Where each of two posts passes through the top of a climbing carriage, mortar must be kept from falling onto the guide rollers. 600 a year.

From the post's centre, outward from the machine's middle and forward, in mm:

- The post is 60 wide and 70 deep. On its rear face a V rail with 45 degree flanks stands out by 16.3.
- Crosspieces join the posts on their inner sides.
- At the top of travel an 8 thick wedge, centred at 21 outward, reaches 15 behind the rear face.
- M6 threads in the deck: 61 outward, at -60, 10 and 75.
- Neighbours: a rope at -23 behind the post, a lid edge at -90, a track at 98 forward. The deck reaches from 45 to 80 outward. The guide rollers turn 4 below the sheet, from -12 to 12 across behind the post and from -24 to 24 in front of it.
- A steel stop on the post's outer face, 12 wide and 40 deep, lands here with 2.2 kN if the limit switches fail. All that backs the sheet there is the top edge of a 6 thick steel plate, at 37 to 43 outward.

The opening needs a soft, close edge, and the same piece must cushion an emergency stop. Natural rubber sheet, 6 mm thick, does both, though the stop only once, and is cut flat without a mould. The stop squeezes it against the plate's edge over 5 x 40 mm: 2200 / 200 = 11 N/mm², where a plain rubber pad bears about 5. It softens the landing but is crushed and may be cut, so it must be renewed after such a stop. Turned over, one shape serves left and right.

The cut-out follows the post with 0.5 mm of clearance and the V rail with about 1 mm. It stops grit without dragging on the post for the whole climb. The inner side is left open so that the crosspieces can pass. A slot 10 mm wide, 18.5 mm deep behind the cut-out, lets the wedge enter at the top.

Outside, the sheet runs from -88 to 95 mm in depth and out to 75 mm across. Its inner edge lies at -19 mm behind the post and at -26 mm in front of it. That leaves 2 to 4 mm to rope, lid and track, and 5 mm to the deck's edge. Three 6.6 mm holes meet the deck's threads, and the corners are rounded by 10 mm.

The step is there for the front guide roller, which reaches inward to -24 mm: an edge at -19 mm all along would leave its inner 5 mm open to mortar. At -26 mm the sheet covers it with 2 mm to spare, but for a sliver 4 mm long at the rounded front corner; the rope runs only behind the post and is not in the way.

In front of the post the sheet hangs free for 63 mm, from the plate's edge at 37 mm to -26 mm. With a modulus of about 4 N/mm² it sags under its own weight by 0.000066 x 63⁴ / (8 x 4 x 18) = 1.8 mm. A layer of mortar 4 mm deep adds 2.2 mm and presses it onto the roller, which would wear it, so mortar must be wiped off before it builds up, with the carriage down.

The part in CadQuery (millimetres):

```python
"""Post wiper, as it lies on the right. Open toward the middle, where the crosspieces pass.

x = 0 is the machine's middle, so the post's centre is at x = 245, y = 0; y points forward, and z = 0 is half way through the sheet."""

from math import sqrt
import cadquery as cq

CLEAR = {3: 3.4, 4: 4.5, 5: 5.5, 6: 6.6, 8: 9, 10: 11, 12: 13, 16: 18}  # ISO 273 clearance holes
POST_X = 245
POST_W = 60
POST_D = 70
V_LEG, V_WALL = 20, 3
V_HEIGHT = (V_LEG + V_WALL) / sqrt(2)
WEDGE_OUT = 45
WEDGE_T = 8
WEDGE_X = POST_X + 21
HALF = 325
SIDE_T = 3
SIDE_IN = HALF - SIDE_T
LEDGE_X = 306
WIPER_SCREW_Y = (10, 75)
REST_Y = -60
WIPER_T, WIPER_IN, WIPER_REAR, WIPER_FRONT = 6, 226, -88, 95
WIPER_FRONT_IN = 219  # in front of the post, over the wider guide roller

face, toe = POST_D / 2 + 0.5, V_HEIGHT + 1

wiper = (
    cq.Workplane("XY")
    .polyline([
        (WIPER_IN, WIPER_REAR), (SIDE_IN - 2, WIPER_REAR), (SIDE_IN - 2, WIPER_FRONT),
        (WIPER_FRONT_IN, WIPER_FRONT), (WIPER_FRONT_IN, 0), (WIPER_IN, 0),
    ])
    .close()
    .extrude(WIPER_T / 2, both=True)
    .edges("|Z").edges("<Y or >Y").fillet(10)  # the step at y = 0 falls within the cut-out
)

post = (
    cq.Workplane("XY")
    .polyline([
        (0, -face), (POST_X - toe, -face), (POST_X, -face - toe), (POST_X + toe, -face),
        (POST_X + POST_W / 2 + 0.5, -face), (POST_X + POST_W / 2 + 0.5, face), (0, face),
    ])
    .close()
    .extrude(WIPER_T, both=True)
)

# the trip wedge's foot enters here
wedge = (
    cq.Workplane("XY")
    .center(WEDGE_X, -face)
    .rect(WEDGE_T + 2, WEDGE_OUT - 8)
    .extrude(WIPER_T, both=True)
)

screws = (
    cq.Workplane("XY")
    .pushPoints([(LEDGE_X, y) for y in (REST_Y, *WIPER_SCREW_Y)])
    .circle(CLEAR[6] / 2)
    .extrude(WIPER_T, both=True)
)

result = wiper.cut(post).cut(wedge).cut(screws)
```
